This block joins a burette's pump to its bottle. Heights are from the horizontal spout axis; x is right, y back, from the vertical axis.

- Top, at 47: sleeve spigot 35.9 x 3 with three 3.8 mm keys at radius 19, at 0, 90, 180°; ring nut, thread 52 x 2.
- Glass cylinder, 30 outside, 26 bore, stands at 31; O-ring 29.5 x 2. The piston comes down to 31.
- Two valve capsules, 7.8 x 11.5, each on an O-ring 4 x 2 under an M10 x 1 screw 8 long: intake and discharge.
- Selector plug from the front: taper 1:5, small end 11, 15 long, O-ring 14 x 2, gland M22 x 1. Over 180° it links discharge to spout, then to return, and last drains the spout. The spout's stop lug, 2.4 mm wide at radius 14, reaches back to y = -19; seen from the front, it starts 62 to 8° left of straight up and turns clockwise.
- Below: seal ring, thread 26 x 1.5, against a shoulder at -16, locked by two opposite 2 mm pins at radius 15 that enter the block by 2.5 mm; M6 nipples for suction and return, reaching in 16.7 mm, the suction's onto an O-ring 3 x 1.
- Air must enter the bottle.
- Acids, alkalis, 0.5 bar, steam at 121 °C. 2,000 yearly.

Acids, alkalis and steam together point to PTFE, turned from rod and then drilled and milled. It creeps, so the pump's seals rely on O-rings or on the sprung plug, not on PTFE squeezed against PTFE.

Both valve pockets open inside the 26 mm bore, at (5.5, 5.5) and (0, -7), with 3.7 mm between their threads. The discharge pocket lies straight above the plug. The intake passes behind the plug's small end, with 2.2 mm of wall, so it needs no cross drilling. Each pocket leaves 1.6 mm for its 2 mm O-ring, and the screw stops on a step, so the squeeze doesn't depend on the hand. The screw ends 0.3 mm below the floor, clear of the piston.

Most passages are 2.5 mm straight drillings. A drain runs from the plug's underside to the bottle. The vent is two 2 mm holes that meet, opening at the side. A curved slot in the front face limits the spout's turn. Twelve holes in the shoulder, 30° apart, let the seal ring be tightened to the next pair and pinned.

The part in CadQuery (millimetres):

```python
"""Valve block."""

from math import cos, radians, sin
import cadquery as cq

BOTTLE_H = 225
SEAL_H = 9
SPIGOT_D = 26
LOCK_D = 2
LOCK_R = 15
LOCK_DEPTH = 3
LOCKS = [(LOCK_R * cos(radians(a)), LOCK_R * sin(radians(a))) for a in range(15, 360, 30)]
SPOUT_Z = 250
BLOCK_R = 26
BLOCK_TOP = 47
SHOULDER = BOTTLE_H + SEAL_H - SPOUT_Z
BLOCK_BOTTOM = SHOULDER - 8.5
FLOOR = 31  # the cylinder stands on it
RECESS_R, CORD = 15.1, 2
GROOVE_R, GROOVE_Z, GROOVE_W = 16.6, FLOOR + 0.5, 2.65  # for O-ring 29.5 x 2, at the cylinder's foot
REGISTER_R, REGISTER_H, NOTCH_D, NOTCH_R, NOTCH_ANGLES = 18.1, 3.2, 4, 19, (0, 90, 180)  # centre and key the sleeve
RELIEF_W = 2
INTAKE, DISCHARGE, RETURN, VENT = (5.5, 5.5), (0, -7), (-4, 6.5), (8, 0)
THROAT_D = 2.5
PORT_D = 4
VENT_D = 2
VENT_Z = -10
STUD_D = 6
STUD_PITCH = 1
TAP_DEPTH = 16
CORE_DEPTH = 17.5
VALVE_L = 11.5
PLUG_D = 10
PLUG_PITCH = 1
PLUG_L = 8
POCKET_D, POCKET_STEP, VALVE_SEAL = 8, FLOOR - 0.3 - PLUG_L, 0.8 * CORD
VALVE_Z = POCKET_STEP - VALVE_L
POCKET_FLOOR = VALVE_Z - VALVE_SEAL
ROTOR_Y, CONE_R, CONE_L, CONE_TAPER, END_ROOM = 0.5, 5.5, 15, 1 / 5, 1.5
NECK_SEAL_R = CONE_R + CONE_L * CONE_TAPER / 2
COLLAR_Z = 17.8
GLAND_D = 22
GLAND_PITCH = 1
SPOT_R, SPOT_Z, STEM_SEAL_R = 11.5, 23.8, NECK_SEAL_R + 0.87 * CORD  # O-ring 14 x 2 seals the plug's neck in the block
SEAT_IN = [(STEM_SEAL_R + 0.3, COLLAR_Z), (STEM_SEAL_R, COLLAR_Z - 0.5), (STEM_SEAL_R, CONE_L), (NECK_SEAL_R, CONE_L), (CONE_R - END_ROOM * CONE_TAPER / 2, -END_ROOM)]
STOP_R, STOP_W, STOP_Y, STOP_FROM, LUG_ARC, SPOUT_TURN = 14, 3, -18, -56, 42, 180


def turned(outline):
    """A solid turned about z from its half section in (r, z) points."""
    return cq.Workplane("XZ").polyline(outline).close().revolve(360, (0, 0, 0), (0, 1, 0))


def rod(points):
    """A solid piece with this outside."""
    return turned([(0, points[0][1]), *points, (0, points[-1][1])])


def drilled(d, depth, point=True):
    """The half section of a hole that goes down from z = 0."""
    return [(0, 0), (d / 2, 0), (d / 2, -depth), (0, -depth - point * 0.3 * d)]


def hole(at, way, d, depth, point=True):
    plane = cq.Plane(origin=at, normal=cq.Vector(*way) * -1)
    return turned(drilled(d, depth, point)).val().moved(plane.location)


def tapped(at, way, d, core, depth, core_depth, point=False):
    return [hole(at, way, d, depth, False), hole(at, way, core, core_depth, point)]


def stop_track(start, arc, width):
    """A curved slot about the spout's axis; angles run from straight up toward +x."""
    def polar(r, angle):
        return r * sin(radians(angle)), r * cos(radians(angle))

    inner, outer = STOP_R - width / 2, STOP_R + width / 2
    middle, end = start + arc / 2, start + arc
    return (
        cq.Workplane("XZ", origin=(0, STOP_Y, 0))
        .moveTo(*polar(outer, start))
        .threePointArc(polar(outer, middle), polar(outer, end))
        .tangentArcPoint(polar(inner, end), relative=False)
        .threePointArc(polar(inner, middle), polar(inner, start))
        .tangentArcPoint(polar(outer, start), relative=False)
        .close()
    )


RECESS_IN = [(REGISTER_R, BLOCK_TOP), (REGISTER_R, BLOCK_TOP - REGISTER_H), (RECESS_R + 0.6, BLOCK_TOP - REGISTER_H), (RECESS_R, BLOCK_TOP - REGISTER_H - 1.2), (RECESS_R, FLOOR)]

spigot, relief, down, up = SPIGOT_D / 2, SPIGOT_D / 2 - 1.1, (0, 0, -1), (0, 0, 1)
groove = [(RECESS_R, GROOVE_Z + GROOVE_W), (GROOVE_R, GROOVE_Z + GROOVE_W), (GROOVE_R, GROOVE_Z), (RECESS_R, GROOVE_Z)]
block = rod([(spigot - 1, BLOCK_BOTTOM), (spigot, BLOCK_BOTTOM + 1), (spigot, SHOULDER - RELIEF_W), (relief, SHOULDER - RELIEF_W), (relief, SHOULDER),
             (BLOCK_R - 0.5, SHOULDER), (BLOCK_R, SHOULDER + 0.5), (BLOCK_R, BLOCK_TOP - 1.5), (BLOCK_R - 1.5, BLOCK_TOP)])
block = block.cut(rod([*RECESS_IN[:-1], *groove, RECESS_IN[-1]]))

notch = (
    cq.Workplane("XY", origin=(0, 0, BLOCK_TOP))
    .center(NOTCH_R - 0.25 / 2, 0)
    .slot2D(NOTCH_D + 0.25, NOTCH_D)
    .extrude(-REGISTER_H)
)
# this notch replaces the one above: 4.5 mm long overall, its middle at radius 18.75
notch = (
    cq.Workplane("XY", origin=(0, 0, BLOCK_TOP))
    .center(NOTCH_R - 0.25, 0)
    .slot2D(NOTCH_D + 0.5, NOTCH_D)
    .extrude(-REGISTER_H)
)
for angle in NOTCH_ANGLES:
    block = block.cut(notch.rotate((0, 0, 0), (0, 0, 1), angle))

seat = rod([(SPOT_R, BLOCK_R + 1), (SPOT_R, SPOT_Z), (GLAND_D / 2, SPOT_Z), (GLAND_D / 2, COLLAR_Z + 1.5), ((GLAND_D - GLAND_PITCH) / 2, COLLAR_Z + 1.5), ((GLAND_D - GLAND_PITCH) / 2, COLLAR_Z), *SEAT_IN])
holes = [seat.rotate((0, 0, 0), (1, 0, 0), 90).translate((0, ROTOR_Y, 0))]
for place, d, end in ((INTAKE, THROAT_D, 2), (DISCHARGE, PORT_D, 2)):  # valve pockets
    top = (*place, FLOOR)
    holes += [*tapped(top, down, PLUG_D, PLUG_D - PLUG_PITCH, FLOOR - POCKET_STEP - 1.5, FLOOR - POCKET_STEP), hole(top, down, POCKET_D, FLOOR - POCKET_FLOOR, False), hole(top, down, d, FLOOR - end)]
for place, end in ((INTAKE, 3), (RETURN, 1)):  # ports for the nipples
    bottom = (*place, BLOCK_BOTTOM)
    holes += [*tapped(bottom, up, STUD_D, STUD_D - STUD_PITCH, TAP_DEPTH, CORE_DEPTH), hole(bottom, up, THROAT_D, end - BLOCK_BOTTOM)]
holes += [hole((RETURN[0], ROTOR_Y, 0), (0, 1, 0), THROAT_D, RETURN[1] - ROTOR_Y), hole((*DISCHARGE, BLOCK_BOTTOM), up, THROAT_D, -BLOCK_BOTTOM - 3)]  # return, and the spout's drain
holes += [hole((*VENT, BLOCK_BOTTOM), up, VENT_D, VENT_Z + 1 - BLOCK_BOTTOM), hole((BLOCK_R, 0, VENT_Z), (-1, 0, 0), VENT_D, BLOCK_R - VENT[0])]
holes += [hole((*place, SHOULDER), up, LOCK_D + 0.1, LOCK_DEPTH) for place in LOCKS]
for cut in holes:
    block = block.cut(cut)
block = block.cut(stop_track(STOP_FROM, SPOUT_TURN + LUG_ARC, STOP_W).extrude(BLOCK_R))

result = block
```
